- Upper floor of a robot's docking station, over mains parts: V-0, watertight round the tanks. 30,000 yearly.
- Datum: floor z 0; (x, y), y rearward.
- Shell: ledges at z 339.5; inside 378 wide at y 86 and 327, 386 at y 222. A bead of sealant all round closes the gap to the plate, so that a spill runs over the shell's rim and not inside.
- Lift-out tanks, 4 L: 111 x 231 (x 6.5) and 99 x 231 (x 134.5) at z 385.5, y 90 to 321, tapering 0.55°, floors at z 197, hollowed 1.8 mm over the posts.
- Posts, z 193.5, 2.9 screws: (-30, 112), (-30, 290), (152, 112), (112, 252).
- Clean port (6.5, 292): valve opens when pushed to z 201.5; 4.6 nipple at (6.5, 296.4). Dirty ports: 9 mm seals at (118.5, 292), (150.5, 292).
- Dust bag from z 250, within x -183 to -68, y 118 to 318; 20 kPa suction.
- Below it, z 236: fan (-115, 160) with 52 x 48 x 8 filter above; dust duct (-159.6, 256.8), two screws 26 off at 54.5°; bag holder's bore 30.1.
- Dust box welded on top, inside 118 x 228, centre (-125.5, 204).
- Lead plugs, 11 mm: (-80, 102), (-163, 304).

One moulding in V-0 ABS makes plate and three wells without a joint, so water spilt round a tank is caught in its well. The four screw holes there are closed only by the screws, and need a leak test. The plate is 2.5 mm thick, the wells about 2.2, and their sides follow the tanks' taper, which leaves 0.6 mm of play all the way down.

The tanks stand on low feet at z 197. The screw heads rise 1.1 mm higher, into the hollows of the tanks' floors. A 2.4 mm pin in the clean well reaches z 201.5 and opens the tank's valve as it lands.

The bag's well is only as deep as the fan below allows, with its floor at z 238. Suction puts 0.02 x 115 x 200 = 460 N on that floor, so ribs 7 and 9.8 mm high cross it and hold the bag off. Four of them also frame the filter, over a grille of seven slots. A 30 mm spigot round the duct's hole takes the bag holder, and a 1.5 mm tongue on the plate places the dust box for welding.

The model, in CadQuery:

```python
"""Deck."""

import math
import cadquery as cq

DRAFT = 0.55  # on all moulded faces deeper than 3
CLEAR_D = 3.2
FLAP_ANGLE = -35.5
FRONT_Y, CREASE_Y, BACK_Y, CORNER_HALF, CREASE_HALF, CORNER_R = 79, 222, 333.5, 196, 200, 25
DOCKED_Y = 143
KEY_LEAD_AT = (-80, 102)
BAG_LEAD_AT = (-163, 304)
PLUG_WAY_D = 11.5
CHUTE_R = 196
DECK_TOP, WELL_Z, DUST_WELL_Z, DUST_WELL = 342, 193.5, 238, (-183, -68, 118, 318)
DECK_POSTS = [(-30, 112), (-30, 290), (152, 112), (112, 252)]
DUST_FAN_AT = (-115, 160)
CHUTE_EARS = 26
PROBE_Z = 201.5
NIPPLE_OFFSET = 4.4
TANKS = {"clean": (6.5, 123), "dirty": (134.5, 111)}  # middle and width over the lid
TANK_PORTS = {"clean": (0,), "dirty": (-16, 16)}
PORT_Y = 292
DUST_X, DUST_W, DUST_Y0 = -125.5, 123, 87.4
LID_Y0 = 84
LID_Y1 = 327
LID_CORNER = 24
TANK_INSET = 6
TANK_Z0 = 197
SIDES = (1, -1)


def polar(radius, angle, about=(0, 0)):
    return (about[0] + radius * math.cos(math.radians(angle)), about[1] + radius * math.sin(math.radians(angle)))


def rect(x0, x1, y0, y1, radius):
    return (
        cq.Sketch()
        .push([((x0 + x1) / 2, (y0 + y1) / 2)])
        .rect(x1 - x0, y1 - y0)
        .reset()
        .vertices()
        .fillet(radius)
    )


def level(z):
    return cq.Workplane("XY", origin=(0, 0, z))


CHUTE_AT = polar(CHUTE_R, FLAP_ANGLE + 180, (0, DOCKED_Y))
PORTS = [(TANKS[name][0] + x, PORT_Y) for name in TANKS for x in TANK_PORTS[name]]
WELL_SCREWS = [polar(s * CHUTE_EARS, FLAP_ANGLE + 90, CHUTE_AT) for s in SIDES]
NIPPLE_AT = (PORTS[0][0], PORT_Y + NIPPLE_OFFSET)


def station_plan(inset=0):
    side = [(CORNER_HALF - inset, FRONT_Y + inset), (CREASE_HALF - inset, CREASE_Y), (CORNER_HALF - inset, BACK_Y - inset)]
    return side + [(-x, y) for x, y in reversed(side)]


def tank_plan(width, inset=0, x=0):
    """A tank's outline at its flange."""
    inset += TANK_INSET
    return rect(x - width / 2 + inset, x + width / 2 - inset, LID_Y0 + inset, LID_Y1 - inset, LID_CORNER - inset + 2)


def dust_plan(inset=0, rear=LID_Y1 - TANK_INSET - 0.4):
    return rect(DUST_X - DUST_W / 2 + inset, DUST_X + DUST_W / 2 - inset, DUST_Y0 + inset, rear - inset, 19 - inset)


x0, x1, y0, y1 = DUST_WELL
fan_x, fan_y = DUST_FAN_AT
under_deck = DECK_TOP - 2.5
well_floor = WELL_Z + 2.2
dust_floor = DUST_WELL_Z + 2.2

deck = (
    level(under_deck)
    .polyline(station_plan(7.05))
    .close()
    .extrude(2.5)
    .edges("|Z")
    .edges("<Y or >Y")
    .fillet(CORNER_R - 7.05)
)
for x, w in TANKS.values():
    deck = deck.union(level(under_deck).placeSketch(tank_plan(w, -2.4, x)).extrude(WELL_Z - under_deck, taper=DRAFT))
deck = deck.union(level(under_deck).placeSketch(rect(x0, x1, y0, y1, 14)).extrude(DUST_WELL_Z - under_deck, taper=DRAFT))
for x, w in TANKS.values():
    deck = deck.cut(level(DECK_TOP).placeSketch(tank_plan(w, -0.2, x)).extrude(well_floor - DECK_TOP, taper=DRAFT))
deck = deck.cut(
    level(DECK_TOP)
    .placeSketch(rect(x0 + 2.2, x1 - 2.2, y0 + 2.2, y1 - 2.2, 11.8))
    .extrude(dust_floor - DECK_TOP, taper=DRAFT)
)

# feet under the tanks; the screw heads lie in the hollows of the tanks' floors
deck = deck.union(
    level(well_floor)
    .pushPoints([(x, y) for x, _ in TANKS.values() for y in (130, 270)])
    .rect(60, 2)
    .extrude(TANK_Z0 - well_floor)
    .edges("|Z")
    .fillet(0.5)
)
deck = deck.cut(
    level(WELL_Z - 1)
    .pushPoints(DECK_POSTS)
    .circle(CLEAR_D / 2)
    .pushPoints(PORTS[1:])
    .circle(8.8 / 2)
    .pushPoints([NIPPLE_AT])
    .circle(4.7 / 2)
    .extrude(4)
)
# lifts the clean tank's poppet
deck = deck.union(level(well_floor).pushPoints([PORTS[0]]).circle(2.4 / 2).extrude(PROBE_Z - well_floor, taper=DRAFT))

# the tongue that locates the dust box, the spigot of the bag's holder, ribs against the fan's 20 kPa and round the motor filter, the fan's grille
tongue = (
    level(DECK_TOP)
    .placeSketch(dust_plan(2.5))
    .extrude(1.5)
    .cut(level(DECK_TOP).placeSketch(dust_plan(3.7)).extrude(1.5))
)
deck = deck.union(tongue)
deck = deck.union(level(dust_floor).pushPoints([CHUTE_AT]).circle(30 / 2).extrude(19.8, taper=DRAFT))
deck = deck.union(
    level(dust_floor)
    .pushPoints([((x0 + x1) / 2, y) for y in (fan_y - 25, fan_y + 25, 220, CHUTE_AT[1], 292)])
    .rect(x1 - x0 - 4, 1.5)
    .extrude(7, taper=DRAFT)
)
for x, start, end in ((-27, y0 + 2, 228), (0, fan_y + 25, y1 - 2), (27, y0 + 2, y1 - 2)):
    deck = deck.union(
        level(dust_floor)
        .pushPoints([(fan_x + x, (start + end) / 2)])
        .rect(1.5, end - start)
        .extrude(9.8, taper=DRAFT)
    )
deck = deck.cut(level(DUST_WELL_Z - 1).pushPoints([CHUTE_AT]).circle(26.4 / 2).extrude(24, taper=DRAFT))
deck = deck.cut(
    level(DUST_WELL_Z - 1)
    .pushPoints([(fan_x, fan_y + y) for y in range(-18, 19, 6)])
    .slot2D(30, 4)
    .pushPoints([KEY_LEAD_AT, BAG_LEAD_AT])
    .circle(PLUG_WAY_D / 2)
    .pushPoints(WELL_SCREWS)
    .circle(CLEAR_D / 2)
    .extrude(DECK_TOP - DUST_WELL_Z + 2)
)

result = deck
```
